In a toy's battery bay, this part joins the plus end of one AAA cell to the minus end of the next. Origin: midway between the two cells' axes, on the back wall of the channel that takes the part. x runs across the cells, y toward the bay's roof, z toward the cells; mm.

- Cell axes at x = -5.5 and 5.5.
- The channel is 20.4 wide and 0.6 deep, open at y = -7 and closed by the roof at y = 5.4.
- Guards from z = 0.6 to 1.5 stop a cell's flat end. A gap 5.4 wide at each axis admits its pip, at least 0.8 high and at most 3.8 across.
- A reversed cell must not touch.
- A coil spring, 3.4 inside, is soldered to the part at the minus end and pushes with up to 4.6 N.
- The roof, 2 thick, has a slot at x = 0, 3.4 wide, from z = 0 to 0.5.
- It carries 0.4 A and stays put when cells are changed.
- 200,000 a year.

The gap between touching a pip and missing a flat end decides the shape. A flat end stops at z = 1.5, and a pip reaches in to 0.7. I use a 0.3 mm plate with a dimple 0.8 mm high, whose tip stands at 1.1: 0.4 mm into the pip's reach and 0.4 mm short of the flat end. If the plate slides forward by its 0.3 mm of play, 0.1 mm still remains.

Both axes get the same dimple. At the minus end its 3.2 mm foot centres the spring.

The plate is 20 x 10.4 mm, with clipped corners that lead it into the channel. A tag 3 mm wide passes through the slot and is bent over the roof by 2.5 mm, which holds the part without a screw.

Steel DC01 stamps and bends easily at this thickness. Nickel plating keeps the contact faces from rusting and takes solder. Over 11 mm of such strip, 0.4 A loses well under a millivolt.

The part in FreeCAD (millimetres):

```python
"""Cell link."""

import FreeCAD as App
import Part
from FreeCAD import Vector

WALL = 2
CELL_PITCH = 11
CELL_Z = 9
STRIP, CONTACT_W, CONTACT_H, DIMPLE_D, DIMPLE_H = 0.3, 9, 10.4, 1.6, 0.8  # contact plates
TAG_W = 3
LINK_TAG = 2.5
BAY_ROOF = 14.4


def contact_outline(dimples, tag):
    """A plate, and a tag that stands this far out of the bay's roof."""
    x, top = max(dimples) + CONTACT_W / 2, BAY_ROOF - CELL_Z
    right = [(x - 0.6, top - CONTACT_H), (x, top - CONTACT_H + 0.6), (x, top - 0.6), (x - 0.6, top), (TAG_W / 2, top), (TAG_W / 2, top + WALL + tag)]
    return right + [(-u, v) for u, v in reversed(right)]


def contact(dimples, tag, bent=True):
    """Each dimple meets a cell's pip or centres a spring."""
    def cones(z):
        return [Part.makeCone(DIMPLE_D / 2 + DIMPLE_H, DIMPLE_D / 2, DIMPLE_H, Vector(x, 0, z)) for x in dimples]

    points = [Vector(x, y, 0) for x, y in contact_outline(dimples, 0 if bent else tag)]
    plate = Part.Face(Part.makePolygon(points + points[:1])).extrude(Vector(0, 0, STRIP))
    p = plate.multiFuse(cones(STRIP)).cut(cones(0))
    if bent:
        y = BAY_ROOF + WALL - CELL_Z
        p = p.fuse(Part.makeBox(TAG_W, STRIP, tag, Vector(-TAG_W / 2, y, STRIP - tag))).removeSplitter()
        bend = Vector(0, y + STRIP, STRIP)
        p = p.makeFillet(0.9 * STRIP, [e for e in p.Edges if (e.CenterOfMass - bend).Length < 1e-4])
    return p


def make_cell_link():
    return contact((-CELL_PITCH / 2, CELL_PITCH / 2), LINK_TAG)


result = make_cell_link()
Part.show(result)
```
